A cable chain feeds a moving beam and needs a bed to lie and roll on, high up along the machine's side. Height zero is the surface the chain lies on.

- Chain: 50 mm wide, 25 mm high. With its cables it weighs about 3 kg.
- The chain's fixed end has two holes for M4, 32 mm apart across the chain, 115 mm from the front post.
- Two steel corner posts of the welded cover frame carry the bed. Their facing sides are 1560 mm apart. Each is 30 mm wide, flush with the side panel's inner face.
- The beam passes underneath, its top at −9 mm.
- Room sideways: from the side panel's inner face to 68 mm inward, where the end of a second beam's cable tray passes.
- The underside can't be reached once the beam is in.
- Dry indoor air. 200 a year.

The beam decides the floor: it passes 9 mm below the chain, and the floor's thickness and sag must fit in between. I fold a channel from 3 mm S235, which leaves 6 mm.

The sides make it stiff. At 30 mm overall they stand 27 mm above the floor, so they also guide the 25 mm chain. With its own 4.2 kg and the chain's 3 kg, the channel sags about 0.6 mm over 1560 mm.

It is 64 mm wide, 58 mm inside, so the chain has 4 mm on each side, and 4 mm remain to the passing cable tray. It is welded to the posts and coated with the frame. Only 30 mm of its width meets a post; the rest overhangs inward, which this light load allows.

The chain's end is held by two rivet nuts, set from above, since nobody can reach a nut below.

CAD program (CadQuery, mm):

```python
"""Y trough, drawn where it sits in the machine: the chain lies at z = 1215, the side panel's inner face is at x = 698, the front post ends at y = -780."""

import cadquery as cq

RIVET_D = 6.1
POST_Y = (-820, -780)
TROUGH_X, TROUGH_Z, TROUGH_WALL = (634, 698), (1212, 1242), 3
PICK_Y = -420
Y_CHAIN_AT = (sum(TROUGH_X) / 2, -122, TROUGH_Z[0] + TROUGH_WALL)
Y_CHAIN_BACK = 135

(left, right), (low, high) = TROUGH_X, TROUGH_Z
width, length, height = right - left, -2 * POST_Y[1], high - low

# The inside radius is the wall thickness
channel = (
    cq.Workplane("XY", origin=(left + TROUGH_WALL, 0, low + TROUGH_WALL))
    .box(width - 2 * TROUGH_WALL, length, height - TROUGH_WALL, centered=(False, True, False))
    .edges("|Y and <Z")
    .fillet(TROUGH_WALL)
)

trough = (
    cq.Workplane("XY", origin=(left, 0, low))
    .box(width, length, height, centered=(False, True, False))
    .edges("|Y and <Z")
    .fillet(2 * TROUGH_WALL)
    .cut(channel)
)

# Through the floor of a cable chain's fixed end
anchor_y = PICK_Y + Y_CHAIN_AT[1] + 12 - Y_CHAIN_BACK
result = (
    trough.copyWorkplane(cq.Workplane("XY", origin=(Y_CHAIN_AT[0], anchor_y, Y_CHAIN_AT[2])))
    .pushPoints([(-16, 0), (16, 0)])
    .hole(RIVET_D, TROUGH_WALL)
)
```
